The front idler of a rubber track is pushed forward by a spring on a rod. This cross-piece is the fixed abutment behind that spring.

- It spans two 6 mm plates, 58 mm apart, with a 16 mm hole in each, and is held by an M10 screw from either side, reaching at most 17.5 mm in.
- Midway between the plates an M10 rod crosses its axis at right angles and must slide freely.
- Spring (20 mm outside) and a stop sleeve (14 mm outside, its end chamfered 0.3 mm, 10.5 bore) press on it round the rod, on a flat plane 7.5 mm ahead of its axis.
- Load: 230 N from the spring. With the drive stalled in reverse, the sleeve brings 2.8 kN. At full suspension travel one plate also passes up to 810 N to the other, at right angles to part and rod.
- Mud and water.
- 100 a year.

The stalled track decides this part. With 2.8 kN midway over 58 mm, it bends with 41 N m exactly where the rod's hole weakens it.

I take 25 mm C45 bar. A flat 5 mm deep brings the seat to 7.5 mm from the axis. At that depth it is 20 mm across, just enough for the spring, and I mill it 22 mm along the bar. The cross hole is 11 mm, so the rod slides with 1 mm of play. What remains there sees roughly 95 MPa, and the plate's load adds about 10, which C45 bears easily.

Inside its chamfer, the sleeve presses on a ring between 11 and 13.4 mm: 2,800 / 46 = 61 MPa, so the seat won't dent.

The ends are turned to 15.96 mm tenons, 5.5 long, with shoulders that hold the plates apart. M10 threads go in 20 mm; even their drill points stop 3 mm short of the cross hole. Zinc plating finishes it.

The model, in FreeCAD:

```python
"""Tension stay."""

import FreeCAD as App
import Part
from FreeCAD import Vector

PITCH = {2.5: 0.45, 3: 0.5, 4: 0.7, 5: 0.8, 6: 1, 8: 1.25, 10: 1.5, 12: 1.5, 16: 1.5, 22: 1.5}
CLEAR = {2.5: 2.9, 3: 3.4, 4: 4.5, 5: 5.5, 6: 6.6, 8: 9, 10: 11}
LEAD_IN = 0.5
STAY_THREAD = 20
SLIP = 0.04  # shaft under hole
FRAME_GAP = 58
TENON_L = 5.5
STAY_D = 25
STAY_TENON = 16


def toward(a, b, distance):
    start = Vector(a[0], 0, a[1])
    way = Vector(b[0], 0, b[1]).sub(start)
    return start + way * (distance / way.Length)


def chamfered(points):
    """A corner (r, z, c) is broken by c."""
    out = []
    for k, p in enumerate(points):
        if len(p) > 2:
            out += [toward(p, points[k - 1], p[2]), toward(p, points[(k + 1) % len(points)], p[2])]
        else:
            out.append(Vector(p[0], 0, p[1]))
    return out


def profile(*points):
    """The section (r, z) of a round piece, to revolve about z."""
    corners = chamfered(points)
    return Part.Face(Part.makePolygon(corners + corners[:1]))


def both_ends(outside, inside):
    """The section of a piece that is the same at both ends; each list runs from the middle to the end."""
    half = [*outside, *inside[::-1]]
    return profile(*half, *[(p[0], -p[1], *p[2:]) for p in half[::-1]])


def bore(d, depth, origin, way):
    return Part.makeCylinder(d / 2, depth, origin, way)


def tap_drill(m):
    return round(m - PITCH[m], 1) if m != 2.5 else 2.05


def tapped(m, depth, origin, way):
    """A blind thread, with its tap drill two pitches deeper."""
    return [bore(m, depth, origin, way), bore(tap_drill(m), depth + 2 * PITCH[m], origin, way)]


def make_spindle(outside, m, depth):
    """A turned pin, the same at both ends, with a thread in each."""
    end = outside[-1][1]
    pin = both_ends(outside, [(0, end)]).revolve(Vector(0, 0, 0), Vector(0, 0, 1), 360)
    for side in (1, -1):
        for hole in tapped(m, depth, Vector(0, 0, side * end), Vector(0, 0, -side)):
            pin = pin.cut(hole)
    return pin


def make_frame_stay():
    tenon = (STAY_TENON - SLIP) / 2
    return make_spindle([(STAY_D / 2, FRAME_GAP / 2, LEAD_IN), (tenon, FRAME_GAP / 2), (tenon, FRAME_GAP / 2 + TENON_L, LEAD_IN)], 10, STAY_THREAD)


STAY_FLAT, STAY_FLAT_W = STAY_D / 2 - 5, 22

stay = make_frame_stay()
# seat of the spring and the stop sleeve
seat = Part.makeBox(STAY_D, 2 * STAY_D, STAY_FLAT_W, Vector(STAY_FLAT, -STAY_D, -STAY_FLAT_W / 2))
tension = stay.cut(seat)
tension = tension.cut(bore(CLEAR[10], 2 * STAY_D, Vector(STAY_D, 0, 0), Vector(-1, 0, 0)))

result = tension
Part.show(result)
```
